The rear casters of a cart hang on a welded beam that rocks by 2° on a lengthwise pin. Design the beam's hub. Distances are from its middle, along the pin.

- Two flanged bronze bushes press in from the ends: 80 mm outside, 60 long, with flanges 100 across and 6.5 thick.
- Fixed pin supports face each other at ±135. Leave 0.5 mm of float at each end, outside the flanges.
- The beam's two steel webs lie from 95 to 115 on either side and are welded to the hub. Their holes are cut to suit, inside lobes of 75 mm radius.
- Load: 67 kN upward, with a moment of 10 kN m that tilts the hub along the pin.
- Grease comes from an M6 nipple below.
- Make 120 a year.

The moment loads the ends unequally. With the bushes' middles 196 mm apart, one takes 33.5 + 51 = 84.5 kN. So the hub must keep both bushes in line and pass their load straight to the webs. The webs lie within the bushes' length, which leaves the tube between them little bending.

I turn it from S355 tube, which welds well to the beam: 100 mm outside, to back the whole bush flange, and 256 mm long, which leaves the float. The wall is 10 mm.

Welding would pull a finished bore out of line. The 80 H7 bore is therefore cut right through, in one pass, after the beam is welded. Its ends have 1 mm chamfers to lead the bushes in. One tapped hole at the middle feeds the space between the bushes, which holds the grease for both.

CAD program (CadQuery, mm):

```python
"""Pivot boss."""

import cadquery as cq

BOSS_D = 100
BOSS_L = 256
BUSH_D = 80

boss = (
    cq.Workplane("XY", origin=(0, 0, -BOSS_L / 2))
    .circle(BOSS_D / 2)
    .circle(BUSH_D / 2)  # 80 H7
    .extrude(BOSS_L)
    .faces("|Z")
    .edges()
    .chamfer(1)
)
boss = boss.cut(cq.Workplane("XZ").circle(6 / 2).extrude(BOSS_D))

result = boss
```
